Across the top of a battery cabinet, one header at the front and one at the rear tie the uprights together and support the roof's edge. Zero is the middle of the header's top outer edge. The uprights' inner faces are 298.5 mm to each side and 30 mm deep, with M6 screws 19 mm behind the outer face and 20 and 48 mm down. Roof screws, M6, come from above at 250 mm to each side, 18.5 mm back; at the rear a panel is screwed on at 0 and 250 mm to each side, 22.5 mm down. At the front a door buffer lands 200 mm from the middle, 40.5 mm down. When the cabinet hangs from a sling, the uprights may squeeze the header with 4.0 kN. Both places should take the same part, 2,000 a year.

Three directions need a face: outward for panel and buffer, upward for the roof, sideways for the uprights. A shallow pan of 2 mm galvanised sheet has them all. It is turret punched and bent, and needs no weld that would burn its zinc.

- **Web 70 mm high:** it covers both end screws and gives the buffer a flat landing.
- **Top flange 34 mm deep:** the roof screws sit near its middle.
- **Ends turned in 30 mm:** they lie flat on the uprights' inner faces, so the squeeze passes face to face and not through the screws.
- **Lower lip 20 mm:** it stiffens the web's free edge.

At the screw holes about 200 mm² of section remain, so 4.0 kN give 20 MPa on average.

Five 8.7 mm holes take self-clinching M6 nuts, three in the web and two on top. The front header has no panel to hold but keeps the web's three, so that one part serves both places. The end holes are 6.6 mm.

CAD program (build123d, mm):

```python
"""Header."""

from build123d import *

X, Y, Z = Vector(1, 0, 0), Vector(0, 1, 0), Vector(0, 0, 1)
UP = (Align.CENTER, Align.CENTER, Align.MIN)
CLEAR = {4: 4.5, 5: 5.5, 6: 6.6, 8: 9, 10: 11}  # clearance holes, ISO 273 medium
CLINCH_HOLE = {4: 5.4, 5: 6.4, 6: 8.7}
RELIEF = 0.5  # from a bend to the end of the flange next to it
WIDTH, DEPTH, HEIGHT = 700, 830, 1970
SKIN = 1.5
DOOR_DEPTH = 21
DOOR_GAP = 4
MID_Z = 1033  # middle of the screw rows, the hinges and the handle
BODY_X, BODY_Y = WIDTH / 2, (DEPTH - DOOR_DEPTH - DOOR_GAP) / 2
RETURN_PLAY = 1  # between the frame and each return of a side panel
FRAME_X, FRAME_Y, FRAME_TOP = BODY_X - SKIN, BODY_Y - SKIN - RETURN_PLAY, HEIGHT - SKIN
SCREW_INSET = 18.5
SCREW_Y = FRAME_Y - SCREW_INSET
EDGE_SCREW_X, EDGE_SCREW_RISE = (-250, 0, 250), 913
UPRIGHT = 50
UPRIGHT_LIP = 30
OPENING_X = FRAME_X - UPRIGHT
HEADER_H, HEADER_W, HEADER_LIP, HEADER_T = 70, 34, 20, 2
LIP_HOLE_INSET, HEADER_SCREW_Z = 19, (-20, -48)


def facing(points, way):
    """A place at each point, with its z along way."""
    return [Plane(point, z_dir=way).location for point in points]


def holes(mouths, way, d, depth):
    """Holes in the part that is being built."""
    with Locations(*facing(mouths, way)):
        Cylinder(d / 2, depth, align=UP, mode=Mode.SUBTRACT)


def folded(points, t, r=None):
    """The section of a sheet bent square, inside radius r or else t: one face runs through the points, and the metal lies to its left."""
    r = r or t
    near = [Vector(point) for point in points]
    left = [Z.cross(b - a).normalized() * t for a, b in zip(near, near[1:])]
    far = [point + a + b for point, a, b in zip(near, [Vector(), *left], [*left, Vector()])]
    with BuildSketch() as section:
        Polygon(*near, *reversed(far), align=None)
        for p, q, a, b in zip(near[1:], far[1:], left, left[1:]):
            outer, inner = (p, q) if a.cross(b).Z > 0 else (q, p)
            fillet(section.vertices().sort_by_distance(inner)[0], r)
            fillet(section.vertices().sort_by_distance(outer)[0], r + t)
    return section.sketch


def pan(across, along, t, r=None):
    """A sheet on z = 0 with four flanges and relieved corners, from its sections in x, z and in y, z."""
    inset = (r or t) + t + RELIEF
    (x0, x1), (y0, y1) = [(min(points)[0] + inset, max(points)[0] - inset) for points in (across, along)]
    with BuildPart() as sheet:
        extrude(Plane.XZ.offset(-y0) * folded(across, t, r), y1 - y0, dir=Y)
        extrude(Plane.YZ.offset(x0) * folded(along, t, r), x1 - x0, dir=X)
    return sheet.part


across = [(-OPENING_X, UPRIGHT_LIP), (-OPENING_X, 0), (OPENING_X, 0), (OPENING_X, UPRIGHT_LIP)]
along = [(-HEADER_H, HEADER_LIP), (-HEADER_H, 0), (0, 0), (0, HEADER_W)]
with BuildPart() as header:
    add(pan(across, along, HEADER_T), rotation=(90, 0, 0))
    holes([(-OPENING_X, -LIP_HOLE_INSET, z) for z in HEADER_SCREW_Z], X, CLEAR[6], 2 * OPENING_X)
    holes([(x, 0, MID_Z + EDGE_SCREW_RISE - FRAME_TOP) for x in EDGE_SCREW_X], -Y, CLINCH_HOLE[6], HEADER_T)
    holes([(x, SCREW_Y - FRAME_Y, 0) for x in EDGE_SCREW_X[::2]], -Z, CLINCH_HOLE[6], HEADER_T)

result = header.part
```
